Behind each front wheel of a glass-lifting vehicle, an upright cross wall ties the chassis together and backs the mount of a fold-out side support. Measured from the centre line and the ground, it joins a frame plate at 211 mm, a side plate whose inner face is at 381 mm, and a ledge whose underside is 469 mm up. Two 12 mm lugs of the support's mount, 79 mm apart, meet its rear face. They slope down outward at 14 degrees, and the lower one's bottom corner lies 365 mm out and 128 mm up. When the support lands with 6 kN, 455 mm out from its pivot, the lugs push and pull in the wall's plane with about 35 kN each. Keep 100 mm clear of the ground. The yearly need is 120, for outdoor use.

The lugs load this wall in its own plane, so a flat plate does the job without ribs. I take 8 mm S355. Across the 170 mm width the shear is 35,000 / (170 x 8) = 26 MPa, which leaves room for local stress at the lug welds.

The foot decides the outline. A straight lower edge at 142 mm would leave the outer end of the lower lug without backing. The edge therefore drops from 142 mm to 120 mm between 275 and 365 mm out, almost parallel to the lug and about 8 mm below it. That backs the lug's whole length, leaves a ledge for the weld underneath, and still clears the ground by 120 mm.

The two bends in the foot are rounded to 30 mm and the outer corner to 8 mm. The plate is laser cut with no bends, welded into the chassis and powder coated with it.

CAD program (build123d, mm):

```python
"""Wheel wall."""

import math
from build123d import *

HALF, SKIN, WHEEL_WALL_T = 385, 4, 8
INSIDE = HALF - SKIN
FRAME_IN, FRAME_T = 205, 6
FRAME_OUT = FRAME_IN + FRAME_T
FLOOR_Z = 142
LEDGE_Z = 473
WHEEL_WALL_FOOT = (275, 365, 120)  # between these y its edge drops to this z, to back the whole of the lower lug


def outline(*corners, mode=Mode.ADD):
    """Adds a closed outline to the sketch. A corner is (x, y), (x, y, r) with a fillet, or (x, y, r, "eye") for an arc round a centre."""
    if sum(a[0] * b[1] - a[1] * b[0] for a, b in zip(corners, corners[1:] + corners[:1])) < 0:
        corners = corners[::-1]
    rounds = []
    for before, c, after in zip(corners[-1:] + corners[:-1], corners, corners[1:] + corners[:1]):
        here = Vector(c[0], c[1])
        if len(c) == 3:
            a, b = (Vector(before[0], before[1]) - here).normalized(), (Vector(after[0], after[1]) - here).normalized()
            rounds.append((here + (a + b).normalized() * (c[2] / math.sin(math.radians(a.get_angle(b)) / 2)), math.copysign(c[2], b.cross(a).Z)))
        else:
            rounds.append((here, c[2] if len(c) == 4 else 0))
    runs = []
    for (p, rp), (q, rq) in zip(rounds, rounds[1:] + rounds[:1]):
        heading = math.atan2(q.Y - p.Y, q.X - p.X) - math.asin((rq - rp) / (q - p).length)
        out = Vector(math.sin(heading), -math.cos(heading))
        runs.append((p + out * rp, q + out * rq, Vector(-out.Y, out.X)))
    edges = []
    for (start, end, way), (following, _, _) in zip(runs, runs[1:] + runs[:1]):
        edges.append(Edge.make_line(start, end))
        if (following - end).length > 1e-6:
            edges.append(Edge.make_tangent_arc(end, way, following))
    add(Face(Wire(edges)), mode=mode)


knee, toe, low = WHEEL_WALL_FOOT
with BuildPart() as wall:
    with BuildSketch(Plane.YZ):
        outline((FRAME_OUT, FLOOR_Z), (knee, FLOOR_Z, 30), (toe, low, 30), (INSIDE, low, 8), (INSIDE, LEDGE_Z - SKIN), (FRAME_OUT, LEDGE_Z - SKIN))
    extrude(amount=WHEEL_WALL_T / 2, both=True)

result = wall.part
```
